- A busway tap-off unit needs a contact that pushes onto the edge of a live bus bar and carries 60 A at 600 V.
- Measure from the copper strap on which it sits.
- The bar is 6.35 mm thick. Its edge is 52.5 mm up, and it runs on well past the contact.
- One M5 screw comes up through the strap, which is 20 mm wide. Its nut is a plate, 10 x 17.5 x 4 mm, that lies on the contact. No tool reaches the nut, so the contact must keep it from turning.
- Round the contact is a plastic tube, 29.4 mm across inside at the foot, with its mouth 81.5 mm up. Slots 9 mm wide let the bar in anywhere within their width. Ribs inside the tube keep the contact in line with the slots. They stand outside the leaves, 20.4 mm apart at the foot and 20.9 mm at their tops, 26 mm up.
- The contact must grip without help, stay springy when warm and stand repeated plugging. Ambient is up to 40 °C.
- Three go in each unit: 6,000 a year.

Spring and conductor in one piece point to phosphor bronze. I stamp a U from 1.6 mm strip in a progressive die, which 6,000 a year pays for and which also pierces its 5.5 mm screw hole.

The two leaves rise from a 20 mm foot and lean together until they almost touch, 69 mm up. That is 16.5 mm past the bar's edge. A central bar spreads each leaf by about 3.1 mm. As a free cantilever 68 mm long, a leaf would press with 3 x 110,000 x 5.97 x 3.1/68³ = 19 N and move 0.55 mm at the tops of the tube's ribs, 25 mm from its root. The ribs leave it only 0.44 mm. They push back with about 37 N, which raises the grip to 19 + 0.18 x 37 = 26 N. The leaf bends most at the ribs, with 26 x 43/7.47 = 150 MPa, well within hard bronze.

Against one side of the slots, the bar is 1.3 mm off centre. One leaf is then spread 4.4 mm and reaches about 280 MPa, which hard bronze still bears. The other is spread 1.8 mm, stays clear of the ribs and presses with 11 N.

Above the grip the leaves flare to 9.3 mm between their tips. The slots are 9 mm wide, so the bar always enters between them.

The leaves are 17.5 mm wide. Together they give 56 mm², or 1.1 A/mm², and their corners clear the tube by 1.4 mm. They stand 16.8 mm apart inside at the foot, too close for the nut plate to turn.

The model, in build123d:

```python
"""Plug contact."""

from build123d import *

BAR_W = 20
LEAF_T, LEAF_W = 1.6, 17.5  # plug contact, for the edge of a 1/4 in bus bar


def bent(points, t, r=None):
    """Section of sheet along a centre line; r lists the inside radii if they aren't t."""
    with BuildSketch() as section:
        with BuildLine():
            FilletPolyline(*points, radius=[each + t / 2 for each in r] if r else 1.5 * t)
        trace(line_width=t)
    return section.sketch


def both_sides(half):
    """The points of a right half, followed by their mirror images."""
    return [*half, *[(-x, y) for x, y in reversed(half)]]


side = (BAR_W - LEAF_T) / 2
with BuildPart() as contact:
    with BuildSketch(Plane.XZ):
        add(bent(both_sides([(5.3, 76), (0.6, 70), (side, 28), (side, LEAF_T / 2)]), LEAF_T, [2 * LEAF_T] * 6))
    extrude(amount=LEAF_W / 2, both=True)
    Hole(5.5 / 2, LEAF_T)

result = contact.part
```
